Resellers print their name on the front of our rack cable duct, and this part gives them the place: a flat area of at least 70 x 15 mm, with no fasteners in sight. It mounts on a flat steel cover 2 mm thick. From the centre of the spot, the cover has 3.4 mm holes 21 mm to the left and right, for 2.9 x 9.5 mm thread-forming screws driven from behind, and 2.5 mm holes 12 mm above and below for locating. The cabinet door leaves 27.8 mm in front of the cover. It is used indoors, carries no load beyond the odd knock, and buyers ask for V-0 plastic. Yearly need: 12,000.

A 9.5 mm screw stands 7.5 mm out of the 2 mm cover, far more than a thin plate can take without breaking through the printed face. So the plate, 3.4 mm thick at its rim, is held 7 mm off the cover on two 6 mm bosses. Their 2.3 mm pilot holes are 8.2 mm deep, which leaves 0.7 mm beyond the screw's tip and 1.8 mm of plastic in front.

Two 3.2 mm posts above and below centre rest on the cover, and 2.1 mm pegs on their ends drop into its 2.5 mm holes to locate the badge before the screws go in.

The face is an oval of 88 x 37 mm with a raised rim 1.3 mm wide and 0.4 mm high; the 70 x 15 mm name fits inside it. The whole stands 10.4 mm proud of the cover, well short of the door. It is injection moulded in V-0 ABS, parted at the back of the plate, with bosses and pegs drafted toward the cover.

The part in CadQuery (millimetres):

```python
"""Badge. z = 0 lies on the cover, and the face looks toward +z."""

import cadquery as cq

DRAFT = 1
INSIDE_R = 0.7
BADGE_W, BADGE_H, BADGE_T, BADGE_R, BADGE_OFF = 88, 37, 3.4, 0.5, 7
RIM_W, RIM_H = 1.3, 0.4  # its raised rim
BOSS_SPAN, BOSS_D, PILOT_D, PILOT_DEPTH = 42, 6, 2.3, 8.2  # screw bosses
PEG_SPAN, POST_D, PEG_D, PEG_L = 24, 3.2, 2.1, 2.5  # shouldered pegs
BOSSES = [(-BOSS_SPAN / 2, 0), (BOSS_SPAN / 2, 0)]
PEGS = [(0, -PEG_SPAN / 2), (0, PEG_SPAN / 2)]

badge = (
    cq.Workplane("XY", origin=(0, 0, BADGE_OFF))
    .ellipse(BADGE_W / 2, BADGE_H / 2)
    .extrude(BADGE_T, taper=DRAFT)
    .faces(">Z")
    .edges()
    .fillet(BADGE_R)
)
rim_recess = (
    cq.Workplane("XY", origin=(0, 0, BADGE_OFF + BADGE_T - RIM_H))
    .ellipse(BADGE_W / 2 - RIM_W, BADGE_H / 2 - RIM_W)
    .extrude(RIM_H)
)
badge = badge.cut(rim_recess)

# bosses, posts, pegs and pilot holes
posts = (
    cq.Workplane("XY")
    .pushPoints(BOSSES)
    .circle(BOSS_D / 2)
    .pushPoints(PEGS)
    .circle(POST_D / 2)
    .extrude(BADGE_OFF, taper=-DRAFT)
)
# the roots of the bosses and posts, inside the badge's outline
roots = cq.selectors.BoxSelector(
    (-BADGE_W / 3, -BADGE_H / 2 + 1, BADGE_OFF - 0.1),
    (BADGE_W / 3, BADGE_H / 2 - 1, BADGE_OFF + 0.1),
    boundingbox=True,
)
badge = badge.union(posts).edges(roots).fillet(INSIDE_R)

pegs = (
    cq.Workplane("XY")
    .workplane(invert=True)
    .pushPoints(PEGS)
    .circle(PEG_D / 2)
    .extrude(PEG_L, taper=DRAFT)
)
pilots = (
    cq.Workplane("XY")
    .pushPoints(BOSSES)
    .circle(PILOT_D / 2)
    .extrude(PILOT_DEPTH, taper=DRAFT / 2)
)

result = badge.union(pegs).cut(pilots)
```
